The hardest-worked teeth in our steering servo are on this part, which drives the output wheel. Heights are from the servo's base.

The output wheel has 51 teeth, module 0.3, 20°, no shift, and a face from 15.8 to 19.4 mm. Its axis is 9.67 mm away. At stall it delivers 2.26 N·m.

Your part runs free on a fixed, hardened Ø2.0 mm pin. A shim carries it at 15.1 mm, and the cover's thrust face is at 21.6 mm, to which it needs 0.1 mm. It also carries the wheel that drives it, 1.6 mm thick, with its underside at 19.9 mm. That wheel is fitted from above, brings 0.57 N·m, and gets a hole to match yours.

Stalls last up to 2 s and come from both directions. Speed is at most 550 rpm, greased. 1,500 servos a year, one in each.

At stall the mesh carries 2.26 / 7.65 mm = 295 N on a 3.6 mm face, or 273 MPa before the tooth's form. With form and rim I estimate 970 MPa at the root. Case-hardened 16MnCr5 bears about 2,000 MPa for a short time, so stalls are allowed, though not without end.

The distance would take 13 teeth with less shift. I use 12 and shift them by +0.8, which thickens both the teeth and the rim: the root is Ø3.33 and the bore Ø2.02, so 0.65 mm of metal stays between. The tips are turned down to Ø4.59, which leaves 0.10 mm to the output wheel's root.

The part is 6.4 mm long. Its upper 1.6 mm are ground down to Ø4.2 as a toothed stub, which is pressed into the wheel. The teeth carry the 0.57 N·m, and the shoulder at 19.9 mm sets the wheel's height.

It is turned and bored, hobbed and hardened. Hardening moves the bore, so it is honed to Ø2.02 only afterwards, and the stub is then ground true to it. The teeth stay as hobbed.

CAD program (CadQuery, mm):

```python
"""Pinion 4, drawn from its own underside, which stands 15.1 above the servo's base."""

from math import acos, cos, degrees, pi, radians, sin, tan
import cadquery as cq

Z_DECK = 15.0
Z_MOTOR = 19.7
EDGE = 0.15
PRESSURE_ANGLE, BACKLASH, SHIM = 20, 0.008, 0.1  # each gear's share of the backlash; with the pins' play, under 0.5 degrees at the output
STUD_EDGE = 0.1
CAN_ROOM = 0.2  # wheel 4 runs over the rim of the motor's can
WHEEL_LOW, WHEEL_HIGH = Z_MOTOR + CAN_ROOM, 21.5
MODULE, TEETH, SHIFT, TOPPING = 0.3, 12, 0.8, 0.15
LOW, HIGH = Z_DECK + SHIM, WHEEL_HIGH
STUB_D = 4.2  # the pinion's teeth are ground down to this where they pass through the wheel
AXLE_D = 2.0
PIN_PLAY = 0.02  # in the gears' sized bores, which close a little under the pressed wheels


def polar(radius, angle):
    return radius * cos(radians(angle)), radius * sin(radians(angle))


def involute(angle):
    return tan(angle) - angle


def half_tooth(radius):
    """Half the angle that a tooth spans at that radius, in degrees."""
    alpha, pitch = radians(PRESSURE_ANGLE), MODULE * TEETH / 2
    thickness = MODULE * (pi / 2 + 2 * SHIFT * tan(alpha)) - BACKLASH
    return degrees(thickness / (2 * pitch) + involute(alpha) - involute(acos(min(1, pitch * cos(alpha) / radius))))


def teeth_outline():
    """Involute teeth with rounded roots; the first tooth points along +X."""
    tip = MODULE * (TEETH / 2 + 1 + SHIFT - TOPPING)
    root = MODULE * (TEETH / 2 - 1.25 + SHIFT)
    step = 360 / TEETH
    foot = max(MODULE * TEETH / 2 * cos(radians(PRESSURE_ANGLE)), root + 0.25 * MODULE)
    middle = (foot + tip) / 2
    at_foot, at_middle, at_tip = half_tooth(foot), half_tooth(middle), half_tooth(tip)
    outline = cq.Workplane("XY").moveTo(*polar(foot, -at_foot))
    for k in range(TEETH):
        a = k * step
        outline = (
            outline
            .threePointArc(polar(middle, a - at_middle), polar(tip, a - at_tip))
            .threePointArc(polar(tip, a), polar(tip, a + at_tip))
            .threePointArc(polar(middle, a + at_middle), polar(foot, a + at_foot))
            .threePointArc(polar(root, a + step / 2), polar(foot, a + step - at_foot))
        )
    return outline.close()


bore = AXLE_D + PIN_PLAY
height = HIGH - LOW
shoulder = WHEEL_LOW - LOW

# Radii and heights along the stub, from its shoulder to its chamfered end
stub = [(STUB_D / 2, shoulder), (STUB_D / 2, height - EDGE), (STUB_D / 2 - EDGE, height)]
grinding = (
    cq.Workplane("XZ")
    .polyline(stub + [(STUB_D, height), (STUB_D, shoulder)])
    .close()
    .revolve(360, (0, 0, 0), (0, 1, 0))
)

pinion = (
    teeth_outline()
    .circle(bore / 2)
    .extrude(height)
    .cut(grinding)
    .edges(cq.selectors.NearestToPointSelector((0, 0, height)))
    .chamfer(STUD_EDGE)
)

result = pinion
```
